A pool robot scrubs tiles with rollers, and this part is the scrubbing surface of one roller half. It goes over a plastic tube of 50 mm, between two flanges 155 mm apart and 74 mm across; measured from the inner flange, a soft foam ring of 98 mm outside and 53 mm bore is stretched over it from 98 to 128 mm, and must still reach the floor to grip. The roller turns both ways at 50 rpm in chlorinated water and can receive 3 N m steadily, or 6 N m for half a second in a jam; 32,000 are needed a year.

Scrubbing needs soft parts that reach just past the ring. Twelve rows of blades stand out to 100 mm, so they bend by 1 mm before the 98 mm ring grips. They thin from 2.4 to 1.2 mm, and slits 14 mm deep part the long ones into four flaps that follow uneven tiles.

Between them stand rows of fingers, 6.5 mm deep in the sweeping direction and 2.8 mm thick along the axle. They are stiffer than the blades and loosen dirt. A bare band takes the ring.

It is one moulded TPE tube, soft enough to strip from four slides. The bore is 47.2 mm at the waist and 48.8 mm at the ends, so it grips by stretch. On average its wall, 3.4 mm thick on the tube, is stretched by 3.6%. With a modulus of 5 MPa it presses on the tube with 5 x 0.036 x 3.4 / 25 = 0.0245 MPa, and with a friction of 0.6 on 24,100 mm2 that holds 0.6 x 0.0245 x 24,100 x 25 = 8,900 N mm, or about 9 N m, when new. TPE that stays stretched can lose a third of its grip with time, and the 6 N m left just carry a jam, with nothing to spare. A bore 1 mm wider would hold only about 4 N m when new, a third short of a jam, and 2.7 N m after such a loss, too little even for the steady load. The grip must be tested, wet and with aged sleeves.

Dry, the sleeve would take about 360 N to push on (9 N m at the tube's radius of 25 mm) and would bunch up. So it is slid on wet with isopropyl alcohol, which dries off and leaves nothing slippery behind.

The model, in build123d:

```python
"""Brush sleeve. Z runs outward along the axle from the robot's middle plane; the inner flange's face lies at z = 9."""

from math import radians, tan
from build123d import *

CUT = Mode.SUBTRACT
DRAFT = 1
FINE_DRAFT = 0.6
BRUSH_R, SLEEVE_R, SLEEVE_FROM, SLEEVE_TO = 50, 27.5, 9.5, 163  # the blades stand out past the rings; they bend on the floor until the rings grip too
SLEEVE_STRETCH = 1.4  # on the radius, at the waist; with less the sleeve slips on its tube in a jam
FIN_ROWS, FINGER_PITCH, FINGER_W = 12, 12.5, 7
RING_FROM = 107
RING_W = 30
TUBE_D = 50


def lean(height, angle=DRAFT):
    """How far a drafted wall runs in over a height."""
    return height * tan(radians(angle))


def post(places, d, z0, z1, draft=FINE_DRAFT, mode=Mode.ADD):
    """Round bosses, pins or holes, d across at z0 and narrowing toward z1."""
    tip = d / 2 - lean(abs(z1 - z0), draft)
    low, high = (d / 2, tip) if z1 > z0 else (tip, d / 2)
    with Locations(*[(x, y, (z0 + z1) / 2) for x, y in places]):
        Cone(low, high, abs(z1 - z0), mode=mode) if draft else Cylinder(d / 2, abs(z1 - z0), mode=mode)


def turned(*points, mode=Mode.ADD):
    """A body of revolution about Z through points (radius, z)."""
    with BuildSketch(Plane.XZ) as section:
        with BuildLine():
            Polyline(*points, close=True)
        make_face()
    return revolve(section.sketch, Axis.Z, mode=mode)


inner, outer = (SLEEVE_FROM + 0.5, RING_FROM - 0.5), (RING_FROM + RING_W + 0.5, SLEEVE_TO - 0.5)
root, segment = SLEEVE_R - 1, (inner[1] - inner[0]) / 4
with BuildPart() as blades:  # one row of wide blades, slit into flaps
    for z0, z1 in (inner, outer):
        with BuildSketch(Plane((root, 0, (z0 + z1) / 2), (0, 1, 0), (1, 0, 0))):
            Rectangle(2.4, z1 - z0)
        with BuildSketch(Plane((BRUSH_R, 0, (z0 + z1) / 2), (0, 1, 0), (1, 0, 0))):
            Rectangle(1.2, z1 - z0 - 0.8)
        loft(ruled=True)
    with BuildSketch(Plane.XZ):
        with Locations(*[(BRUSH_R, inner[0] + k * segment) for k in (1, 2, 3)]):
            Polygon((1, -0.9), (1, 0.9), (-14, 0.55), (-14, -0.55), align=None)
    extrude(amount=2, both=True, mode=CUT)
with BuildPart() as finger:  # between the blades stand rows of narrow fingers
    with BuildSketch(Plane.YZ.offset(root)):
        Rectangle(FINGER_W - 0.5, 2.8)
    with BuildSketch(Plane.YZ.offset(BRUSH_R - 0.5)):
        Rectangle(FINGER_W - 1.3, 1.8)
    loft(ruled=True)
stations = [inner[0] + 4.5 + k * FINGER_PITCH for k in range(8)] + [outer[0] + 6 + k * FINGER_PITCH for k in range(2)]
with BuildPart() as sleeve:
    post([(0, 0)], 2 * SLEEVE_R, SLEEVE_FROM, SLEEVE_TO, 0)
    waist, mouth = TUBE_D / 2 - SLEEVE_STRETCH, TUBE_D / 2 - SLEEVE_STRETCH + lean((SLEEVE_TO - SLEEVE_FROM) / 2, FINE_DRAFT)  # it is stretched onto the tube
    turned((0, SLEEVE_FROM), (mouth, SLEEVE_FROM), (waist, (SLEEVE_FROM + SLEEVE_TO) / 2), (mouth, SLEEVE_TO), (0, SLEEVE_TO), mode=CUT)
    with PolarLocations(0, FIN_ROWS):
        add(blades.part)
    with Locations(*[Location((0, 0, z), 360 * (k + 0.5) / FIN_ROWS) for k in range(FIN_ROWS) for z in stations]):
        add(finger.part)

result = sleeve.part
```
